- Keeps dirt and knocks off an M23 cable connector on a motor until the machine builder plugs in.
- Connector nose: 23 mm diameter over its thread, 18 mm long, with open contacts inside.
- Behind the nose the body steps up to 25 mm.
- Fitted and removed by hand, perhaps with gloves; must survive transport without dropping off, and leave the thread unharmed.
- Two on each motor, so 8,000 a year.

Threading the cap would mean an unscrewing mould and a slow job for the user. A push-on cap in soft LDPE spares the thread and comes from a simple injection mould.

The cap is 21.5 mm long, so it covers the whole nose and its closed end clears the tip by about 2 mm. The bore starts at 23.6 mm, easy to find, and narrows a little inward for release from the mould. Six thin ribs run from the closed end. They have no bite at first and about 0.2 mm at the nose's tip, so the cap tightens only over the last part of the push and a pull frees it.

For gloved fingers the last 6 mm widen to a grip, 28.5 mm across, with 24 small ribs. The mould parts under that grip.

The part in CadQuery (millimetres):

```python
"""Connector cap. Z runs from its mouth to its closed end."""

import cadquery as cq

NOSE_D = 23
NOSE_L = 19.5  # the nose's 18, and 1.5 to spare


def oblong(x0, x1, y0, y1, radius):
    return (
        cq.Sketch()
        .push([((x0 + x1) / 2, (y0 + y1) / 2)])
        .rect(x1 - x0, y1 - y0)
        .reset()
        .vertices()
        .fillet(radius)
        .reset()
    )


CRUSH = 0.25  # a pinch of the fingers pulls each cap off


def crush_ribs(r, root, angles, length):
    """Thin ribs from a wall at radius root; they bite inside radius r at z = 0 and have run out after length."""
    sections = [
        oblong(crest, root, -w / 2, w / 2, 0.15).moved(cq.Location((0, 0, z)))
        for z, crest, w in ((0, r - CRUSH, 0.9), (length, r + 0.05, 0.6))
    ]
    rib = cq.Workplane("XY").placeSketch(*sections).loft(ruled=True)
    return rib.newObject([rib.val().rotate((0, 0, 0), (0, 0, 1), angle) for angle in angles])


CAP_L, CAP_WALL, CAP_GRIP_D, CAP_GRIP_L, CAP_RIBS, CAP_END = NOSE_L + 2, 1.2, 28.5, 6, 24, 1.6

r, end = NOSE_D / 2, CAP_L
cap = (
    cq.Workplane("XZ")
    .polyline([
        (r + 0.3, 0), (r + CAP_WALL, 0), (r + CAP_WALL + 0.25, end - CAP_GRIP_L), (CAP_GRIP_D / 2 - 1, end - CAP_GRIP_L), (CAP_GRIP_D / 2 - 1.1, end), (0, end),
        (0, end - CAP_END), (r + 0.1, end - CAP_END),
    ])
    .close()
    .revolve(360, (0, 0, 0), (0, 1, 0))
    .faces(">Z")
    .edges()
    .fillet(0.6)
)
grip = (
    cq.Workplane("XY", origin=(0, 0, end - CAP_GRIP_L))
    .polarArray(CAP_GRIP_D / 2 - 1, 0, 360, CAP_RIBS)
    .circle(1)
    .extrude(CAP_GRIP_L - 0.8, taper=1)
)
ribs = (
    crush_ribs(r, r + 0.7, range(0, 360, 60), 12)
    .rotate((0, 0, 0), (1, 0, 0), 180)
    .translate((0, 0, end - CAP_END))
)

result = cap.union(grip).union(ribs)
```
